A hanging robot arm's upper link is a fork of two side members, 82 mm apart, and this is the driven one. With the shoulder hinge as origin, y up and x toward the arm's bulge, the elbow hinge is at (0, -225). At both hinges a reducer's output is screwed on: a 23.95 mm pilot and four M5 threads on a 58 mm circle. Round bars with M5 ends tie it to the other side at (20, -85) and (55, -140). A plastic cover is held by M4 screws at (55, -82) and (20, -145). Between the hinges the cover's inside leaves room from x = -9 to 80. Peak torque is 56 N m at either hinge. Four a year.

All the interfaces lie in one plane, so a flat 6 mm plate of 6061-T6 does the job: laser-cut outline, then holes finished in a jig. The pilots are reamed to 24 mm, because they centre the hinges. The screws only clamp; at 56 N m each of the four M5 passes 56 / 0.029 / 4 = 480 N by friction.

Round ends of 37 mm radius surround the screw circles. Between them the edge on the slim side runs straight at x = -4, inside the cover, and the other side swells to x = 74 to take in the tie bars and cover screws.

The narrowest part, about 41 mm wide, runs aslant across the root of each round end, from the inner corner at x = -4 to where the swelling edge leaves the round. There the peak torque gives 56,000 / (6 x 41² / 6) = 33 MPa, far below the plate's yield strength of about 240 MPa. The cover's M4 threads are cut straight into the plate, so no nuts are needed.

CAD program (CadQuery, mm):

```python
"""Upper plate."""

import cadquery as cq

UPPER_ARM = 225
SIDE_PLATE = 6
PLATE_END = 37
PILOT = 24
UPPER_PLATE = [(-4, 0), (-4, -UPPER_ARM), (30, -210), (74, -150), (74, -75), (30, -15)]
UPPER_CORNER = 20
UPPER_SPACERS, UPPER_SCREWS = [(20, -85), (55, -140)], [(55, -82), (20, -145)]
OUTPUT_SCREWS = 58
CLEAR = {3: 3.4, 4: 4.5, 5: 5.5, 6: 6.6, 8: 9, 10: 11, 12: 13.5}

ends = [(0, 0), (0, -UPPER_ARM)]

side = (
    cq.Workplane("XY")
    .polyline(UPPER_PLATE)
    .close()
    .extrude(SIDE_PLATE)
    .edges("|Z")
    .edges(">X")
    .fillet(UPPER_CORNER)
)
for end in ends:
    side = side.union(cq.Workplane("XY").center(*end).circle(PLATE_END).extrude(SIDE_PLATE))

side = side.faces(">Z").workplane(origin=(0, 0, SIDE_PLATE)).pushPoints(ends).hole(PILOT)
for x, y in ends:
    side = (
        side.faces(">Z")
        .workplane(origin=(x, y, SIDE_PLATE))
        .polarArray(OUTPUT_SCREWS / 2, 45, 360, 4)
        .hole(CLEAR[5])
    )

result = (
    side.faces(">Z")
    .workplane(origin=(0, 0, SIDE_PLATE))
    .pushPoints(UPPER_SPACERS)
    .hole(CLEAR[5])
    .faces(">Z")
    .workplane(origin=(0, 0, SIDE_PLATE))
    .pushPoints(UPPER_SCREWS)
    .hole(4)
)
```
